We need a running surface for the two shaft seals of an oil-sealed vacuum pump, because the rotor's own steel is too soft for their lips. Measure from the rotor's 22 mm shoulder toward the motor.

The shaft is 16.02 mm across for the first 34 mm and slimmer beyond. Two FKM lip seals, 20 x 30 x 7, sit at 1 to 8 mm and 14.4 to 21.4 mm. The outer one's carrier ends at 32.4 mm, with a 22 mm hole. The rotor goes in motor end first, through both seals, with your part already on it. The outer seal is later changed from the motor side.

It turns at 1,500 rpm in oil and grease at up to 90 °C, and mustn't creep or leak on the shaft. We build 4,000 pumps a year with one each.

The lips rub at π x 0.020 x 25 = 1.6 m/s, so the surface must be hard and smooth. I turn the sleeve from 100Cr6, harden it to 58 HRC and grind it to 20 mm.

The bore is 16.00 mm, which gives 0.02 mm of interference on the shaft. That grips with about 47 MPa and puts some 215 MPa of hoop stress in the 2 mm wall, and about 240 MPa where the taper thins it to 0.85 mm, well within hardened bearing steel. The press fit also closes the leak path underneath.

At 34 mm long, the sleeve reaches 1.6 mm past the seal carrier. Its motor end tapers from 20 to 17.7 mm over the last 3 mm, because the lead-in for a lip seal on a 20 mm shaft should start at 18 mm or less. A taper to only 18.5 mm is at least 0.5 mm too wide at its end and can cut the lips, both when the rotor goes in and when the outer seal is changed. For the lips' sake I also round the taper's edges to 0.5 mm and polish it.

The part in build123d (millimetres):

```python
"""Shaft sleeve; z runs from its motor end, at 0, to the rotor's shoulder, at 34."""

from build123d import *

SLEEVE_D = 20
SLEEVE_BORE = 16
SLEEVE_L = 34
LEAD_D, LEAD_L, LEAD_R = 17.7, 3, 0.5  # polished lead-in for the seals' lips, which need 18 or less at its start


def outline(corners):
    with BuildSketch(mode=Mode.PRIVATE) as sketch:
        Polygon(*[c[:2] for c in corners], align=None)
        for x, y, r in corners:
            if r:
                fillet(sketch.vertices().sort_by_distance((x, y, 0))[0], r)
    return sketch.face()


def turned(profile, at=Location(), mode=Mode.ADD):
    """A profile of (diameter, z), revolved."""
    with BuildPart(mode=Mode.PRIVATE) as body:
        revolve(Plane.XZ * outline([(d / 2, z, 0) for d, z in profile]), Axis.Z)
    add(at * body.part, mode=mode)


SLEEVE = [(LEAD_D, 0), (SLEEVE_D, LEAD_L), (SLEEVE_D, SLEEVE_L)]

with BuildPart() as p:
    turned([(SLEEVE_BORE, 0), *SLEEVE, (SLEEVE_BORE, SLEEVE_L)])
    rims = p.edges().filter_by(GeomType.CIRCLE).group_by(Axis.Z)
    fillet([rims[0].sort_by(SortBy.RADIUS)[-1], *rims[1]], LEAD_R)  # both edges of the taper

result = p.part
```
